Robot axes are zeroed by a small sprung pin: a probe pushes it down until its tip drops into a notch on the next link. Design the pin.

Heights are from the guide's mounting shoulder, up toward the probe.

- The guide has a 4 mm reamed bore from −10 to +8 and, above that, an 8.2 mm spring room up to +24.
- The spring is 7 mm outside and 5.8 inside. It stands on +8 and should be 12 mm long at rest, pushing up with 3 N.
- A 3.2 mm E-clip, 0.6 thick, under the guide keeps the pin in.
- The notched face lies at −17; its vee is 90° and 1.5 deep. At rest the tip must clear that face by 2 mm.
- Limit the stroke to 4 mm.
- Weld dust and oil mist; used only at zeroing.
- 3,000 a year.

Every feature is round, so the pin comes off a bar lathe in one chucking. Stainless 303 cuts freely and won't rust in its bore between uses. The spring load is a few newtons, so it needs no hardening.

The shank is 3.96 mm, which leaves 0.04 in the guide: free to slide, with little side play at the tip. The tip ends at −15. It is a cone with a 1 mm flat, which touches both flanks of the vee 1 mm down, after 3 mm of travel.

At +12 the shank steps up to 5.2 mm. That step meets the floor of the spring room after 4 mm and ends the stroke. It also keeps the spring centred.

The 8 mm head starts at +20, so the spring rests at 12 mm. Its top at +23 stays 1 mm inside the guide, safe from knocks. A groove 0.7 mm wide takes the clip. It runs from −10.6 to −9.9, so at rest its lower wall bears on the clip and the heights and travels above hold. From −10.7 to −10, it would let the spring lift the pin by the clip's 0.1 mm of play, and the stroke would be 4.1 mm, 0.1 over the limit. The groove's top lies 0.1 inside the guide at rest, so the pin is pressed down a little while the clip goes on.

CAD program (CadQuery, mm):

```python
"""Feeler."""

import cadquery as cq

GAUGE_FOOT = 10
FEELER_TIP = 15
FEELER_TRAVEL = 4
SPRING_SEAT = 8
FEELER_HEAD = 20
FEELER_R, FEELER_STOP = 1.98, SPRING_SEAT + FEELER_TRAVEL
FEELER_PROFILE = [(0, -FEELER_TIP), (0.5, -FEELER_TIP), (FEELER_R, 2.5 - FEELER_TIP), (FEELER_R, -GAUGE_FOOT - 0.6), (1.6, -GAUGE_FOOT - 0.6), (1.6, 0.1 - GAUGE_FOOT), (FEELER_R, 0.1 - GAUGE_FOOT),  # the lower wall bears on the clip, 0.6 thick
                  (FEELER_R, FEELER_STOP), (2.6, FEELER_STOP), (2.6, FEELER_HEAD), (4, FEELER_HEAD), (4, FEELER_HEAD + 3), (0, FEELER_HEAD + 3)]

result = cq.Workplane("XZ").polyline(FEELER_PROFILE).close().revolve(360, (0, 0, 0), (0, 1, 0))
```
